Design the plate that spreads a robot's weight from its ankle over the foot. In the worst case the whole robot, 700 N, stands on the front end of one foot.

Datum: the ankle's centre seen from above, x sideways, y to the back.
- Ankle yoke, on top: a bar 24 mm wide from y = −50 to 92, with M5 threads at (0, −42), (±6, 0), (0, 44) and (0, 82).
- Shoe cover, on top: M4 inserts at (±24, −85) and (±19, 94).
- All screws come from below. A rubber sole, bonded on underneath, has room for their heads.
- The shoe's inside is 95 mm wide and runs from y = −147 to 104, rounded at both ends. The plate must fit in it.

Keep it light, because it swings at the end of the leg. Indoor use; 2,000 plates a year.

All the holes are plain and all the screws come from one side, so a flat plate does the job. I laser-cut it from 6 mm 7075-T6 and anodise it; it needs no bending or milling.

The toe decides the thickness. From the yoke's front edge to the plate's tip is 94 mm, so 700 N bends the plate with 66 N m. Spread over the 87 mm of width there, 6 mm of thickness sees 126 N/mm². The narrow yoke will concentrate some of that, and landing adds more, so I want the strong alloy.

The outline is 244 mm long and 88 wide, and fits inside the shoe. It tapers to a rounded toe, and narrows behind to a short, round-cornered end that just carries the rear shoe screws.

Five 5.5 mm holes take the yoke's screws and four 4.5 mm holes the shoe's.

The model, in FreeCAD:

```python
"""Foot plate."""

import math
import FreeCAD as App
import Part
from FreeCAD import Vector

Z = Vector(0, 0, 1)
CLEAR = {2: 2.4, 2.5: 2.9, 3: 3.4, 4: 4.5, 5: 5.5, 6: 6.6, 8: 9}
ANKLE_Z = 62
SOLE, FOOT_PLATE = 10, 6
FOOT_TOP = SOLE + FOOT_PLATE - ANKLE_Z
YOKE_BOLTS = [(0, -42), (-6, 0), (6, 0), (0, 44), (0, 82)]
SHOE_SCREWS = [(-24, -85), (24, -85), (-19, 94), (19, 94)]


def polar(radius, angle):
    return radius * math.cos(math.radians(angle)), radius * math.sin(math.radians(angle))


def wrap(*wheels):
    """The outline of a belt laid anticlockwise round circles (u, v, radius); it passes a negative radius on the other side."""
    normals = []
    for (u, v, r), (p, q, s) in zip(wheels, wheels[1:] + wheels[:1]):
        normals.append(math.degrees(math.atan2(q - v, p - u) - math.acos((r - s) / math.hypot(p - u, q - v))))
    runs = []
    for k, (u, v, r) in enumerate(wheels):
        sweep = (normals[k] - normals[k - 1]) % 360 - (360 if r < 0 else 0)
        runs.append([Vector(u, v, 0) + Vector(*polar(r, normals[k - 1] + sweep * t), 0) for t in (0, 0.5, 1)])
    return closed(runs)


def closed(runs):
    edges = []
    for run, following in zip(runs, runs[1:] + runs[:1]):
        edges.append(Part.Arc(*run).toShape())
        edges.append(Part.LineSegment(run[-1], following[0]).toShape())
    return Part.Face(Part.Wire(edges))


def clear(m, points, into, depth):
    """Clearance holes."""
    return [Part.makeCylinder(CLEAR[m] / 2, depth, Vector(*p), into) for p in points]


def make_foot_plate():
    profile = wrap((0, -122, 22), (0, -70, 44), (0, 10, 43), (17, 91, 9), (-17, 91, 9), (0, 10, 43), (0, -70, 44))
    plate = profile.translated(Z * (FOOT_TOP - FOOT_PLATE)).extrude(Z * FOOT_PLATE)
    holes = clear(5, [(x, y, FOOT_TOP) for x, y in YOKE_BOLTS], -Z, FOOT_PLATE)
    holes += clear(4, [(x, y, FOOT_TOP) for x, y in SHOE_SCREWS], -Z, FOOT_PLATE)
    return plate.cut(holes)


result = make_foot_plate()
Part.show(result)
```
